We need a soft, replaceable skin for the first segment of the longer fingers on a prosthetic hand: 600 a year. It should grip a cup, shrug off kitchen splashes, and go on and off in the clinic without tools or glue.

It covers a metal motor tube of 6.5 mm radius. A keel of 2.8 mm radius runs along the tube's palm side, its centre 6.5 mm from the tube's axis. Distances along the finger start at the knuckle's axis. A flange with two screw heads occupies 5.6 to 9.2 mm, on the palm side. The middle joint is at 45 mm, on the tube's axis; there the fingertip's fork, 5.6 mm in radius, folds toward the palm through 98°. The neighbouring fingers stand 18.5 mm away, centre to centre, and wear the same skin.

Silicone grips, survives washing and stretches enough to hold itself. I press it round a core that is 0.3 mm smaller than the tube and keel all round, so no glue is needed.

Outside it is an oval, 17.6 mm wide at the knuckle and about 15.5 at the middle joint. The 18.5 mm between fingers sets that width: on the tube the stretch pushes each flank out by 0.2 to 0.3 mm, so the skin stands 18 to 18.2 mm wide. It may be moulded up to 0.2 mm wider, at 17.8 mm, which gives 18.4 mm at most when worn. An 18 mm oval with a bead all round its mouth would reach 18.4 mm as moulded and 18.8 to 19 mm on the tube, and neighbouring skins would rub. So the small bead at the mouth runs over the back only, 12 mm wide, and leaves the flanks plain. The wall is about 1.8 mm over the back.

Both ends are shaped by the joints. At the knuckle the palm side starts at 9.6 mm, clear of the flange's screw heads, while the back starts at 5 mm. At the middle joint the palm side and flanks are cut away so that the fork can fold. Only a tongue continues over the back, 0.3 mm clear of the fork's radius.

The model, in FreeCAD:

```python
"""Finger sleeve. The origin is on the knuckle's axis: x runs toward the fingertip, y toward the palm, and the tube's axis lies at y = -12.5."""

import math
import FreeCAD as App
import Part
from FreeCAD import Vector

LONG = 45
MOTOR_Y = -12.5
BRACKET_FRONT = 5.6
TUBE_R = 6.5
KEEL_R = 2.8
CHANNEL_Y = -6
FLANGE = 2
FLANGE_SCREW_Y = -4.2
FORK_R = 5.6
STRETCH = 0.3
SLEEVE_START, SLEEVE = 5, [(0, -20.5, -1.6, 8.8), (0.4, -20.6, -1.6, 8.8), (0.75, -20.7, -1.7, 8.4), (1.07, -20.4, -2, 7.6)]  # share of the segment's length, back, pad, half width
BEAD = 1
BEAD_HEIGHT = 0.2
BEAD_WIDTH = 12  # over the back only: on the flanks it would rub on the next finger's skin


def polar(r, angle):
    return r * math.cos(math.radians(angle)), r * math.sin(math.radians(angle))


def outline(corners):
    """A face through corners (u, v) or (u, v, radius)."""
    points = [Vector(c[0], c[1], 0) for c in corners]
    stops = []
    for i, (corner, (u, v, *radius)) in enumerate(zip(points, corners)):
        if not radius:
            stops.append([corner])
            continue
        r = radius[0]
        back = (points[i - 1] - corner).normalize()
        ahead = (points[(i + 1) % len(points)] - corner).normalize()
        half = back.getAngle(ahead) / 2
        inward = (back + ahead).normalize()
        reach = r / math.tan(half)
        stops.append([corner + back * reach, corner + inward * (r / math.sin(half) - r), corner + ahead * reach])
    edges = []
    for a, b in zip(stops, stops[1:] + stops[:1]):
        if len(a) == 3:
            edges.append(Part.Arc(*a).toShape())
        edges.append(Part.LineSegment(a[-1], b[0]).toShape())
    return Part.Face(Part.Wire(edges))


def slab(xs, ys, zs):
    """A box between two x, two y and two z."""
    low, high = Vector(*map(min, (xs, ys, zs))), Vector(*map(max, (xs, ys, zs)))
    size = high - low
    return Part.makeBox(size.x, size.y, size.z, low)


def about(width, middle=0):
    return middle - width / 2, middle + width / 2


def even(rows, count):
    """Rows at even steps, on curves that pass through the given ones and never overshoot them."""
    steps = [math.hypot(b[0] - a[0], max(abs(v - u) for u, v in zip(a[1:], b[1:]))) for a, b in zip(rows, rows[1:])]
    rates = [[(v - u) / h for u, v in zip(a, b)] for a, b, h in zip(rows, rows[1:], steps)]
    slopes = [rates[0], *([2 * p * q / (p + q) if p * q > 0 else 0 for p, q in zip(a, b)] for a, b in zip(rates, rates[1:])), rates[-1]]
    out = []
    for i in range(count):
        s, k = i * sum(steps) / (count - 1), 0
        while k < len(steps) - 1 and s > steps[k]:
            s, k = s - steps[k], k + 1
        t, h = s / steps[k], steps[k]
        out.append([(1 + 2 * t) * (1 - t) ** 2 * a + t * (1 - t) ** 2 * h * p + t * t * (3 - 2 * t) * b + t * t * (t - 1) * h * q for a, b, p, q in zip(rows[k], rows[k + 1], slopes[k], slopes[k + 1])])
    return out


def oval_body(rows, sections=18):
    """A loft along x through ellipses (x, y0, y1, half height)."""
    rim = [polar(1, angle) for angle in range(0, 360, 20)]
    wires = []
    for x, y0, y1, half in even(rows, sections):
        curve = Part.BSplineCurve()
        curve.interpolate(
            Points=[Vector(x, (y0 + y1 + (y1 - y0) * c) / 2, half * s) for c, s in rim],
            PeriodicFlag=True,
            Parameters=[float(i) for i in range(len(rim) + 1)],
        )
        wires.append(Part.Wire([curve.toShape()]))
    return Part.makeLoft(wires, True, False, False, 8)


def tube_section(x, grow=0):
    """The motor tube with the keel that holds the tendon channel."""
    def at(middle, r, angle):
        u, v = polar(r, angle)
        return Vector(x, middle + u, v)

    lean = math.degrees(math.acos((TUBE_R - KEEL_R) / (CHANNEL_Y - MOTOR_Y)))
    tube = [at(MOTOR_Y, TUBE_R + grow, a) for a in (lean, 180, -lean)]
    keel = [at(CHANNEL_Y, KEEL_R + grow, a) for a in (-lean, 0, lean)]
    return Part.Face(Part.Wire([
        Part.Arc(*tube).toShape(),
        Part.LineSegment(tube[-1], keel[0]).toShape(),
        Part.Arc(*keel).toShape(),
        Part.LineSegment(keel[-1], tube[0]).toShape(),
    ]))


def grown(rows, by):
    return oval_body([(x, y0 - by, y1 + by, half + by) for x, y0, y1, half in rows])


def mouth_bead(rows):
    bead = slab(about(2 * BEAD, SLEEVE_START), (-30, 5), about(BEAD_WIDTH))
    return bead.common(grown(rows, BEAD_HEIGHT))


def finger_sleeve_form(length):
    clear, rows = BRACKET_FRONT + FLANGE + 2, [(share * length, *sizes) for share, *sizes in SLEEVE]
    form = oval_body(rows).fuse(mouth_bead(rows))
    mouth = [(-5, -30), (SLEEVE_START, -30), (SLEEVE_START, MOTOR_Y + 4, 5), (clear, FLANGE_SCREW_Y, 2), (clear, 5), (-5, 5)]
    form = form.cut(outline(mouth).translated(Vector(0, 0, -15)).extrude(Vector(0, 0, 30)))
    notch = [(9, -FORK_R - 0.3), (-FORK_R - 0.8, -FORK_R - 0.3, 1.5), (-FORK_R - 2, 5), (-12, 8), (-12, 15), (9, 15)]
    return form.cut(outline(notch).translated(Vector(length, MOTOR_Y, -15)).extrude(Vector(0, 0, 30)))


def sleeve_room(end):
    room = tube_section(-10, -STRETCH).extrude(Vector(end + 10, 0, 0))
    return room.fuse(slab((-10, BRACKET_FRONT + FLANGE + 1.9), (MOTOR_Y, 5), about(2 * TUBE_R - 0.1)))  # flange and its screws


length = LONG
outer = finger_sleeve_form(length)
room = sleeve_room(length + 8)

result = outer.cut(room)
Part.show(result)
```
